- Joins the two outer handles of a four-handle breaker so that one finger moves both, while the two handles between them move on their own.
- Datum: the common axis of the outer handles' cross holes, and the breaker's middle.
- The holes are 3.6 mm across. The handles' facing sides stand 14.95 mm either side of the middle, and each handle is 8.2 mm wide. At the holes it is 6.8 mm thick, and its tip is 4 mm in front of their axis.
- The inner handles and their own tie fill 10.45 mm either side of the middle. With the outer pair up and the inner pair down, they reach 19 mm below the axis.
- At OFF the case front is 5 mm behind the axis.
- A finger pushes or pulls with up to 40 N.
- Indoor panel, 300,000 a year.

To get round the inner pair, the tie is a U that hangs below it. Its legs stand 11.6 mm from the middle, 1.15 mm clear of the inner handles, and the cross-piece starts 22.6 mm below the axis, where they reach only 19 mm.

It is one 1.2 mm steel blank from a progressive die, then blackened. Two tabs, 3.35 mm wide and 6.5 mm long, enter the holes. Their corners measure 3.56 mm, so they nearly fill 3.6 mm and the tie cannot rack.

Below the handles the legs step 4.1 mm back toward the case, and the lower edge folds forward as a finger lip. The neck beside each tab is 3.25 mm wide. With 20 N a side acting 4.9 mm away it sees 20 × 4.9 / 2.1, or about 50 MPa, which mild steel bears easily. The cross-piece sees more. With 40 N at its middle and the tabs' middles 36.3 mm apart, it is bent by 40 × 36.3 / 4, or about 360 N mm. It is an L 3.2 mm high and 5.5 mm deep that bends askew, with a modulus of only about 2 mm³, so it sees up to 180 MPa. The softest mild steel sheet yields at 140 MPa and could stay bent. The blank must therefore be HC260LA strip, which yields at 260 MPa or more. Short ears lean forward at the top.

The model, in OpenSCAD:

```openscad
// Outer tie. Hangs by two tabs in the outer handles and passes below the inner pair.

$fn = 96;

PITCH = 12.7;
PLAY = 0.1;
HEAD_HALF = 4.1;
TIE_T = 1.2;
TIE_R = 0.8;
TIE_STEP = [-4.1, -8.3];
TIE_LIP = -25.2;
TIE_PLATE = 19.8;
TAB_W = 3.35;  // the corners of a tie's tabs just fill the handles' holes, so that it cannot rack
TAB_L = 6.5;

inside = 11.6;
ear = 17.8;
knee = 22.3;
handle = 1.5 * PITCH - HEAD_HALF - PLAY;
step = TIE_STEP;
lip = TIE_LIP;
lip_end = 0.8;
top = [0, 4.3];
tab = TAB_W / 2;
ear_angle = 18;
ear_length = 4.8;
eps = 0.01;

function polar(radius, angle) = radius * [cos(angle), sin(angle)];
function unit(v) = v / norm(v);
function left(v) = [-v.y, v.x];
function reversed(list) = [for (i = [len(list) - 1 : -1 : 0]) list[i]];

// The arc of radius r that rounds corner b between a and c
function arc(a, b, c, r) =
    let (u = unit(b - a), v = unit(c - b),
         turn = atan2(cross(u, v), u * v), s = sign(turn),
         centre = b - r * tan(abs(turn) / 2) * u + s * r * left(u),
         start = atan2(u.y, u.x) - s * 90,
         n = ceil($fn * abs(turn) / 360))
    [for (k = [0 : n]) centre + polar(r, start + turn * k / n)];

// A polygon with round corners: each point is [x, y, r]
module profile(points) {
    n = len(points);
    xy = [for (p = points) [p.x, p.y]];
    polygon([for (i = [0 : n - 1])
        each points[i][2] == 0 ? [xy[i]]
            : arc(xy[(i + n - 1) % n], xy[i], xy[(i + 1) % n], points[i][2])]);
}

// One side of a bent strip, at distance h to the left of its middle line
function strip_side(points, h, radius) =
    let (last = len(points) - 1)
    [for (i = [0 : last])
        let (m = left(unit(points[max(i, 1)] - points[max(i - 1, 0)])),
             n = left(unit(points[min(i + 1, last)] - points[min(i, last - 1)])),
             p = points[i] + h * (m + n) / (1 + m * n))
        [p.x, p.y, i == 0 || i == last ? 0 : radius - sign(cross(m, n)) * h]];

// The section of a bent strip about its middle line
module strip(points, thickness, radius) {
    h = thickness / 2;
    profile(concat(strip_side(points, h, radius + h),
                   reversed(strip_side(points, -h, radius + h))));
}

function both_sides(half) = concat(half, [for (p = reversed(half)) [p.x, -p.y, p[2]]]);

module front() {
    profile(both_sides([
        [lip + 2.6, inside, 2], [8, inside, 0], [8, ear, 0], [3, ear, 0], [3, handle, 0],
        [tab, handle, 0.3], [tab, handle + TAB_L, 0.5],
        [-tab, handle + TAB_L, 0.5], [-tab, handle, 0.3],
        [-4.5, handle, 0.6], [-4.5, knee, 0.6], [-11.8, knee, 0.8],
        [-11.8, TIE_PLATE, 0.6], [lip + 3.2, TIE_PLATE, 0.6],
        [lip + 2.2, TIE_PLATE + 0.6, 0.6], [lip - 2, TIE_PLATE + 0.6, 0]
    ]));
}

// Cuts a round of radius r on a sheet's corner that points to +x and +z
module corner_cut(r) {
    rotate([90, 0, 0])
        linear_extrude(2 * TIE_T, center = true)
            difference() {
                translate([-r, -r]) square(r + eps);
                translate([-r, -r]) circle(r);
            }
}

module tie() {
    difference() {
        intersection() {
            linear_extrude(2 * knee, center = true)
                strip([[lip_end, lip], [step.x, lip], step, [0, step.y],
                       top, top + polar(ear_length, ear_angle)], TIE_T, TIE_R);
            rotate([90, 0, 90])
                linear_extrude(20, center = true) front();
        }
        for (side = [0, 1]) mirror([0, 0, side]) {
            translate([lip_end, lip, TIE_PLATE + 0.6]) corner_cut(2);
            translate(top) rotate([0, 0, ear_angle]) {
                translate([-3, -1.5, handle]) cube([4.8, 3, knee - handle]);
                translate([ear_length, 0, ear]) corner_cut(0.8);
                translate([ear_length, 0, inside]) mirror([0, 0, 1]) corner_cut(0.8);
            }
        }
    }
}

tie();
```
